A worm wheel, 42 mm across, stands half out of its case, and needs a cover that keeps grease in and grit and fingers out. From the wheel's axis, at mid-width: the case's flat top lies at the axis's height, reaches 32 mm to the front and rear, and is 40 mm wide. Its opening reaches 22.5 mm each way.

The wheel turns between two upright plates whose inner faces are 20 mm from mid-width. They rise in a crown of 30 mm radius and are 72 mm wide at the foot. Each has 3.4 mm holes 30.5 mm to the front and rear and 3.5 mm above the axis. On one side, a sensor's 3 mm ears share those holes, so its screws reach 7 mm inside the plate.

Other robots may bump it, but it carries no drive load. Make four a year.

The two plates already close the sides, so the cover only has to bridge them. It is an arch of constant section, 40 mm long, milled from 6061-T6. Four a year don't justify an extruded profile.

The outside follows the plates' 30 mm crown, and a 3 mm wall leaves an inner radius of 27 mm, 6 mm clear of the teeth. The arch lands on the case from 27 to 32 mm out, outside the opening, so grease has a 5 mm wide face to cross.

Each foot is 7 mm high and reaches 36 mm, level with the plates' edges. That thickness is there for the screws: M3 threads, 8 mm deep, in both ends, which take the 7 mm that the sensor's screws bring. A 5.5 mm fillet joins arch and foot.

The part in FreeCAD (millimetres):

```python
"""Gear cover, drawn on end: the origin is on the wheel's axis at mid-width, z runs along that axis and y is up."""

import math

import FreeCAD as App
import Part
from FreeCAD import Vector

SIDES = (-1, 1)
PITCH = {3: 0.5, 4: 0.7}
TAP_RUN_OUT = 4  # pitches of drilled hole under a thread
CASE_W = 40
CROWN_R, COVER_WALL, COVER_FOOT, COVER_FILLET = 30, 3, (36, 7), 5.5
COVER_HOLES = [(s * 30.5, COVER_FOOT[1] / 2) for s in SIDES]
# at, along, d, depth
COVER_DRILLINGS = [(Vector(x, y, s * CASE_W / 2), Vector(0, 0, -s), 3, 8) for s in SIDES for x, y in COVER_HOLES]


def drill(shape, drillings):
    for at, along, d, depth in drillings:
        shape = shape.cut(Part.makeCylinder(d / 2, depth, at, along))
        shape = shape.cut(Part.makeCylinder((d - PITCH[d]) / 2, depth + TAP_RUN_OUT * PITCH[d], at, along))
    return shape


def cover_section():
    foot_x, foot_y = COVER_FOOT
    bore_r = CROWN_R - COVER_WALL

    # the fillet between the crown and the top of the foot
    centre_y = foot_y + COVER_FILLET
    centre_x = math.sqrt((CROWN_R + COVER_FILLET) ** 2 - centre_y ** 2)
    crown_angle = math.atan2(centre_y, centre_x)
    mid_angle = (crown_angle + math.pi + 1.5 * math.pi) / 2
    mid_x = centre_x + COVER_FILLET * math.cos(mid_angle)
    mid_y = centre_y + COVER_FILLET * math.sin(mid_angle)
    crown_x, crown_y = CROWN_R * math.cos(crown_angle), CROWN_R * math.sin(crown_angle)

    left, right = [
        [
            Vector(s * bore_r, 0, 0),
            Vector(s * foot_x, 0, 0),
            Vector(s * foot_x, foot_y, 0),
            Vector(s * centre_x, foot_y, 0),
        ]
        for s in SIDES
    ]
    crown_left, crown_right = [Vector(s * crown_x, crown_y, 0) for s in SIDES]
    left.reverse()

    curves = [Part.LineSegment(a, b) for a, b in zip(right, right[1:])]
    curves.append(Part.Arc(right[-1], Vector(mid_x, mid_y, 0), crown_right))
    curves.append(Part.Arc(crown_right, Vector(0, CROWN_R, 0), crown_left))
    curves.append(Part.Arc(crown_left, Vector(-mid_x, mid_y, 0), left[0]))
    curves += [Part.LineSegment(a, b) for a, b in zip(left, left[1:])]
    curves.append(Part.Arc(left[-1], Vector(0, bore_r, 0), right[0]))
    return Part.Face(Part.Wire([c.toShape() for c in curves]))


section = cover_section()
section.translate(Vector(0, 0, -CASE_W / 2))
cover = section.extrude(Vector(0, 0, CASE_W))
cover = drill(cover, COVER_DRILLINGS)

result = cover
Part.show(result)
```
